Servo motor shaft, 2,000 a year, 2,000 rpm, 40 N m peak. Zero is the shoulder behind the output end; plus is rearward. Output: 24 k6 x 50, key 8 x 7 x 40 at -25, M8 centre hole; a belt pulls 1,000 N at -25. Going back, these sit on it: a seal lip on 30 mm, 1.5 to 8.5; a 30 mm bearing, 17 to 33, with a 1.5 mm circlip in front; a balancing ring, bore 34.96, 48 to 55; the core, bore 32, with end discs, bore 32.6, 94 to 278; its press ring, bore 31.96, to 286; a commutator, bore 30, 313 to 353; a balancing ring, bore 29.96, to 360; a 25 mm bearing, 365 to 380; a tachogenerator, bore 12, 396 to 434, with a 4 x 4 x 16 key at 410, held by a washer and an M10 nut. Bearings, rings, core sheets and commutator are pressed on. Rear limit 455.

Pressed parts must slide freely until they reach the step that grips them, so the diameters fall both ways from a 38 mm collar at 55 to 94. The collar also stops the core and the front balancing ring. Press seats are 0.03 over nominal: 35.03, 32.03 and 30.03; the bearing seats are 0.01 over. For the core and the commutator 0.03 is not enough: with H7 bores and h7 seats the tolerances add up to 0.04 to 0.05, so on plain seats either could end up loose and turn on the shaft. Straight knurls hold them, one from 100 to 272 and one from 323 to 346. Their crests stand 0.1 to 0.2 over the seats, so even in the widest bore they bite by 0.08, and the end discs still clear them; the rings' seats stay plain. C45 is turned from bar, its keyways milled and its seats ground; the knurls are rolled last, as grinding would take off their crests. The worst section is the inner end of the output keyway. Counting only the 20 mm round that the key leaves, 20 N m of bending gives 25 MPa and 40 N m of torque 25 MPa in shear, about 51 MPa together, which is low for this steel. A 28.6 groove holds the circlip. Behind the rear bearing the shaft drops to 20, then 12 for the tachogenerator and M10 to the end at 450.

The model, in CadQuery:

```python
"""Shaft."""

import math
import cadquery as cq

LEAD_IN = 0.5
PITCH = {3: 0.5, 4: 0.7, 5: 0.8, 6: 1, 8: 1.25, 10: 1.5}
TAP_DRILL = {3: 2.5, 4: 3.3, 5: 4.2, 6: 5, 8: 6.8}
FRONT_BEARING, FRONT_BEARING_AT = (30, 62, 16), 17
REAR_BEARING, REAR_BEARING_AT = (25, 52, 15), 365
CIRCLIP_GROOVE = (28.6, 1.6)
CORE_BORE = 32
CORE_AT = 96
DISC_T = 2
COMM_AT = 316
BUSH_BORE = 30
BUSH_OUT = 3
FRONT_BALANCE = (62, 35)
END_D, END_L, END_CHAMFER, END_TAP, END_TAP_L = 24, 50, 2, 8, 19
KEY = (8, 7, 40, 4)                     # width, height, length, depth in the shaft
COLLAR_D, COLLAR_AT = 38, 55
STUB_D, TACHO_SEAT_D, NUT_D = 20, 12, 10
TACHO_AT, TACHO_L, SHAFT_END = 396, 38, 450
TACHO_KEY, TACHO_KEY_AT = (4, 4, 16, 2.5), 410           # DIN 6885 width, height, length, depth
K5, PRESS = 0.01, 0.03                  # over size at bearing seats and press fits


def slope(length, angle):
    return length * math.tan(math.radians(angle))


def section(points):
    """Half the section of a turned shape, from (diameter, z) points."""
    return cq.Workplane("XZ").polyline([(d / 2, z) for d, z in points]).close()


def drilled(d, depth, thread=0, thread_l=0):
    """A blind hole toward -z with its drill point; a thread stands at its major diameter."""
    mouth = [(thread, 0), (thread, -thread_l), (d, -thread_l)] if thread else [(d, 0)]
    return section([(0, 0), *mouth, (d, -depth), (0, -depth - slope(d / 2, 31))]).revolve()


def blind_depth(size, thread_l):
    return thread_l + math.ceil(3 * PITCH[size])


def tapped(size, thread_l):
    return drilled(TAP_DRILL[size], blind_depth(size, thread_l), size, thread_l)


SHOULDER_AT = CORE_AT - DISC_T
BUSH_AT = COMM_AT - BUSH_OUT
FRONT_SEAT_END = FRONT_BEARING_AT + FRONT_BEARING[2]
REAR_SEAT_END = REAR_BEARING_AT + REAR_BEARING[2] + 1
THREAD_AT = TACHO_AT + TACHO_L - 1
SHAFT_STEPS = [(END_D + K5, -END_L, 0), (FRONT_BEARING[0] + K5, 0, FRONT_SEAT_END), (FRONT_BALANCE[1] + PRESS, FRONT_SEAT_END, COLLAR_AT), (COLLAR_D, COLLAR_AT, SHOULDER_AT),
               (CORE_BORE + PRESS, SHOULDER_AT, BUSH_AT), (BUSH_BORE + PRESS, BUSH_AT, REAR_BEARING_AT), (REAR_BEARING[0] + K5, REAR_BEARING_AT, REAR_SEAT_END),
               (STUB_D, REAR_SEAT_END, TACHO_AT), (TACHO_SEAT_D - 0.02, TACHO_AT, THREAD_AT), (NUT_D, THREAD_AT, SHAFT_END)]
# Straight knurls under the core and the commutator: (seat, from, to); every ring sits clear of them, on a plain seat
KNURLS = [(CORE_BORE + PRESS, 100, 272), (BUSH_BORE + PRESS, 323, 346)]
KNURL_PITCH, KNURL_RISE = 1, 0.15       # crests over the seat, on the diameter: 0.1 to 0.2
THREAD_RELIEF = (7.8, 3)
END_SINK, KEY_END_PLAY = 10, 0.2        # the keyways are P9
KEYWAYS = [(KEY, END_D, -END_L / 2), (TACHO_KEY, TACHO_SEAT_D, TACHO_KEY_AT)]


def shaft_outline(steps=SHAFT_STEPS):
    """The steps as one outline, with a lead-in on each edge."""
    points = []
    for k, (d, start, end) in enumerate(steps):
        first, last = k == 0, k == len(steps) - 1
        a, b = END_CHAMFER if first else LEAD_IN, 1.2 if last else LEAD_IN
        points += [(d - 2 * a, start), (d, start + a)] if first or steps[k - 1][0] < d else [(d, start)]
        points += [(d, end - b), (d - 2 * b, end)] if last or steps[k + 1][0] < d else [(d, end)]
    return points


shaft = section([(0, -END_L), *shaft_outline(), (0, SHAFT_END)]).revolve()
for (root, width), z in ((CIRCLIP_GROOVE, FRONT_BEARING_AT - CIRCLIP_GROOVE[1]), (THREAD_RELIEF, THREAD_AT)):
    shaft = shaft.cut(section([(root, z), (COLLAR_D, z), (COLLAR_D, z + width), (root, z + width)]).revolve())
for (width, height, length, depth), seat, z in KEYWAYS:
    keyway = (
        cq.Workplane("XZ", origin=(0, seat / 2 - depth, z))
        .slot2D(length + KEY_END_PLAY, width - PRESS, 90)
        .extrude(-height)
    )
    shaft = shaft.cut(keyway)
# DIN 332 D centre hole
shaft = shaft.cut(tapped(END_TAP, END_TAP_L).rotate((0, 0, 0), (1, 0, 0), 180).translate((0, 0, -END_L)))
shaft = shaft.cut(section([(0, -END_L), (END_SINK, -END_L), (0, slope(END_SINK / 2, 60) - END_L)]).revolve())
# the knurls' ridges, drawn square and rooted in the shaft
for seat, start, end in KNURLS:
    ridges = round(math.pi * seat / KNURL_PITCH)
    knurl = (
        cq.Workplane("XY", origin=(0, 0, start))
        .polarArray((seat + KNURL_RISE) / 2 - 0.5, 180 / ridges, 360, ridges)
        .rect(1, KNURL_PITCH / 3)
        .extrude(end - start)
    )
    shaft = shaft.union(knurl)

result = shaft
```
